A front arm, 40 mm high, swings between two rear arms on a 10 mm bolt, and this bearing joins it to that bolt. Measured from the front arm's mid-height, the rear arms' faces lie 47 mm up and down, each with a 90 degree stop dog reaching 4 mm inward, and rings of 14.2 mm bore surround the axis; the elbow turns through 164 degrees and must stop at its outer end. It passes on 76 N m at full reach and up to an estimated 36 N m of bending at each end when half folded, with no yield at 1.5 times the load, and the yearly need is 120,000.

The longer the bearing, the smaller the force at its ends. I let it run on from the arm on both sides until 0.5 mm short of the rear arms: 93 mm overall. The bore is full round over 85 mm of this, so the 76 N m loads the bolt with 0.89 kN at each end, where a sleeve only as long as the arm is high would give 1.9 kN.

Its last 4 mm at each end are cut back to a 90 degree dog, which meets the rear arm's dog over 3.5 mm. Together they leave 180 degrees free, enough for the 164.

The outside is 14 mm plus a light knurl for pressing into the arm, and the bore 10.1 mm. That section has a modulus of 196 mm³, so 36 N m alone gives 184 MPa, or 276 at 1.5 times the load, against 355. Drawn steel tube suits this length: sawn, reamed and knurled, with the dogs milled, then zinc plated.

The model, in FreeCAD:

```python
"""Elbow sleeve. Runs from the front arm through both spacers, and stiffens the bolt between the rear arms."""

import FreeCAD as App
import Part
from FreeCAD import Vector

SIDES = (-1, 1)
TUBE_H = 40
ELBOW_D = 14
ELBOW_BORE = 10.1
KNURL = 0.04  # by which a sleeve is larger than its hole
DOG = 90
DOG_L = 4
DOG_PLAY = 0.5
SPACER_L = 24
RING_T = 1.5
REAR_Z = TUBE_H + SPACER_L + 2 * RING_T
ELBOW_L = 2 * (REAR_Z - DOG_PLAY) - TUBE_H
length = ELBOW_L - 2 * DOG_L
ends = SIDES

Z = Vector(0, 0, 1)

dogs = []
for s in ends:
    base = Vector(0, 0, s * (length + DOG_L) / 2 - DOG_L / 2)
    dog = Part.makeCylinder((ELBOW_D + KNURL) / 2, DOG_L, base, Z, DOG)
    dog.rotate(Vector(0, 0, 0), Z, -DOG / 2)
    dogs.append(dog)

sleeve = Part.makeCylinder((ELBOW_D + KNURL) / 2, length, Vector(0, 0, -length / 2))
sleeve = sleeve.multiFuse(dogs)
sleeve = sleeve.cut(Part.makeCylinder(ELBOW_BORE / 2, 2 * ELBOW_L, Vector(0, 0, -ELBOW_L)))

result = sleeve.removeSplitter()
Part.show(result)
```
